A two-bladed, right-handed propeller drives our survey vehicle. Please design its blade; two per vehicle make 8 a year.

Distances are radii from the shaft's axis. The hub has a 22 mm socket for each blade, with its floor at 12, and the hub's surface is at about 40. A 5 mm pin runs parallel to the shaft through the socket at 22 and fixes the blade's angle. To stay clear of the deck, the tip must remain inside the hull's radius of 355.

The vehicle makes 2 m/s at about 7 revolutions a second, with some 15 % slip. Starting from rest, each blade gives up to 300 N of thrust and takes 16 N m. It sometimes runs astern. The blade lives in sea water and may meet sand.

Speed and slip set the pitch: 2 / 7.1 / 0.85 = 0.33 m. The twist follows that pitch from root to tip. The tip is at 260, well inside the hull.

A twisted blade is slow to mill from solid, and 8 a year do not pay for a die. It is therefore an investment casting in A356, painted. The trailing edge is 2.4 mm thick, so that the metal fills it. Sections are symmetric and also push astern.

The chord grows from 30 at the root to 58 at radius 140, while thickness falls from 22 to 4 at the tip.

The shank is cast with stock and milled to 21.8 for the socket, then cross-drilled 5 mm at radius 22. It is the most loaded section: with the force at radius 195, about 48 N m bend it where it leaves the hub, which is 47 MPa. Twist hardly counts: the force acts at most 10 mm off the shank's axis, and those 3 N m give 1.5 MPa of shear, so the estimate stays at 47.

The model, in build123d:

```python
"""Propeller blade. Right-handed; it stands along z, and y runs aft. An investment casting, which carries 47 MPa at full thrust from rest."""

import math
from collections import namedtuple
from build123d import *

STARBOARD = (0, 1, 0)
PROPELLER_R = 260
PROPELLER_PITCH = 330
Bore = namedtuple("Bore", "at along d depth tap tap_depth countersink ream", defaults=(0, 0, 0, 0))


def drilled(bores):
    """The room that each drill, reamer, tap and countersink leaves."""
    rooms = []
    for bore in bores:
        mouth, full = (bore.tap or bore.ream or bore.d) / 2, bore.depth - 0.3 * bore.d
        side = [(mouth, -1)]
        if bore.countersink:
            side = [(bore.countersink / 2 + 2, -2), (mouth, bore.countersink / 2 - mouth)]
        if bore.tap:
            side += [(mouth, bore.tap_depth), (bore.d / 2, bore.tap_depth)]
        side += [(side[-1][0], full), (0, bore.depth), (0, side[0][1])]
        face = Face(Wire.make_polygon([(r, 0, z) for r, z in side]))
        rooms.append(Plane(bore.at, z_dir=bore.along).location * Solid.revolve(face, 360, Axis.Z))
    return rooms


SHANK_D = 22
SHANK_FROM = 12
SHANK_PIN = 22
SHANK_PIN_D = 5


def foil(span, lead, trail, thickness):
    """A symmetric section at one span, with a round nose and a blunt trailing edge."""
    shape = [(0.03, 0.34), (0.12, 0.66), (0.25, 0.9), (0.42, 1), (0.6, 0.9), (0.8, 0.55)]
    side = [(lead + (trail - lead) * x, thickness / 2 * y, span) for x, y in shape] + [(trail, 1.2, span)]
    nose = Edge.make_spline([Vector(x, -y, z) for x, y, z in reversed(side)] + [Vector(lead, 0, span)] + [Vector(p) for p in side])
    return Face(Wire([nose, Edge.make_line(side[-1], (trail, -1.2, span))]))


BLADE_ROWS = [(48, 30, 22), (70, 42, 18), (100, 53, 14), (140, 58, 11), (180, 54, 8), (220, 42, 6), (245, 29, 5), (PROPELLER_R, 14, 4)]  # radius, chord, thickness
BLADE_BORES = [Bore((0, -SHANK_D / 2, SHANK_PIN), STARBOARD, SHANK_PIN_D, SHANK_D + 4)]


def blade_casting(stock=0):
    with BuildPart() as blade:
        loft([foil(radius, -0.42 * chord, 0.58 * chord, thickness).rotate(Axis.Z, math.degrees(math.atan(PROPELLER_PITCH / (2 * math.pi * radius)))) for radius, chord, thickness in BLADE_ROWS])
        with Locations((0, 0, SHANK_FROM)):
            Cylinder(SHANK_D / 2 - 0.1 + stock, BLADE_ROWS[0][0] - SHANK_FROM, align=(Align.CENTER, Align.CENTER, Align.MIN))
    return blade.part


with BuildPart() as blade:
    add(blade_casting())
    add(drilled(BLADE_BORES), mode=Mode.SUBTRACT)

result = blade.part
```
